Two plastic tanks and a battery stand on the steel floor of a vibrating machine. Straps hold them down; this part keeps them from sliding sideways.

- One part for all places: one at each end of either tank and one at each of the battery's four sides.
- Datum: the floor's top, and the side of the tank or battery.
- The part's face stands 2 mm from that side, with a foam pad, 50 x 30 mm, pressed between them.
- The tanks' lower edges are rounded by 25 mm, so their sides are flat only from 25 mm up. The battery's are square, and it stands on a 3 mm rubber mat.
- Heaviest item: 25 kg. Allow 3 g when the machine is set down hard, all on one part: 740 N.
- The floor is 12.7 mm steel plate, welded and painted with the frame.
- Needed: 1,600 a year.

At 1,600 a year and eight in a machine, the cheapest shape wins: a flat plate on edge, laser-cut from 4.76 mm S235 and welded to the floor along its foot, with a 3 mm fillet on both faces. A larger one would rise above the mat, into the 2 mm between plate and battery. An angle would need a bend as well, and the load doesn't ask for it.

It is 60 mm wide, which backs the 50 mm pad with 5 mm to spare at each end, up to the rounded corners. It is 40 mm high, because a tank touches it only above its rounded edge; that leaves 15 mm of flat contact.

The push then acts about 32 mm up. The root sees 740 x 32 / (60 x 4.76² / 6) = 105 MPa, under half of the yield strength. The two fillets, with throats of 2.1 mm, take the same moment as a pair, at 740 x 32 / 4.76 / (60 x 2.1) = 39 MPa. A fillet on the outer face alone would bend about its own throat, at 740 x 32 / (60 x 2.1² / 6) = 537 MPa, and yield. The upper corners are rounded by 12 mm, so that they don't cut a tank that is lowered in askew.

The part in build123d (millimetres):

```python
"""Chock. Keeps a tank or the battery from sliding.
Drawn lying flat: y = 0 is the foot on the floor, y points up, and z = 0 is the face toward the tank or battery."""

from math import atan2, cos, tan
from build123d import *

T5 = 4.76
CHOCK = (60, 40)


def outline(points, inset=0):
    """A face through (x, y) or (x, y, corner radius), counter-clockwise; inset moves all its edges inward."""
    tips = [Vector(p[0], p[1]) for p in points]
    edges, ends = [], []
    for k, tip in enumerate(tips):
        a, b = (tip - tips[k - 1]).normalized(), (tips[(k + 1) % len(tips)] - tip).normalized()
        turn = atan2(a.cross(b).Z, a.dot(b))
        inward = Vector(-a.Y - b.Y, a.X + b.X).normalized()
        tip += inward * (inset / cos(turn / 2))
        way = 1 if turn > 0 else -1
        r = max(points[k][2] - way * inset, 0) if len(points[k]) > 2 else 0
        back = r * tan(abs(turn) / 2)
        ends.append((tip - a * back, tip + b * back))
        if back > 1e-6:
            edges.append(Edge.make_three_point_arc(ends[-1][0], tip + inward * (way * r * (1 / cos(turn / 2) - 1)), ends[-1][1]))
    edges += [Edge.make_line(ends[k - 1][1], ends[k][0]) for k in range(len(ends)) if (ends[k - 1][1] - ends[k][0]).length > 1e-6]
    face = Face(Wire(edges))
    return face if face.normal_at().Z > 0 else -face


def both_sides(points):
    """The right half of an outline, from the bottom up, and its mirror image."""
    return [*points, *((-p[0], *p[1:]) for p in reversed(points) if p[0])]


def pull(plane, points, depth, mode=Mode.ADD):
    """Extrudes an outline from a plane."""
    extrude(plane * outline(points), depth, dir=plane.z_dir, mode=mode)


with BuildPart() as chock:
    pull(Plane.XY, both_sides([(CHOCK[0] / 2, 0), (CHOCK[0] / 2, CHOCK[1], 12)]), T5)

result = chock.part
```
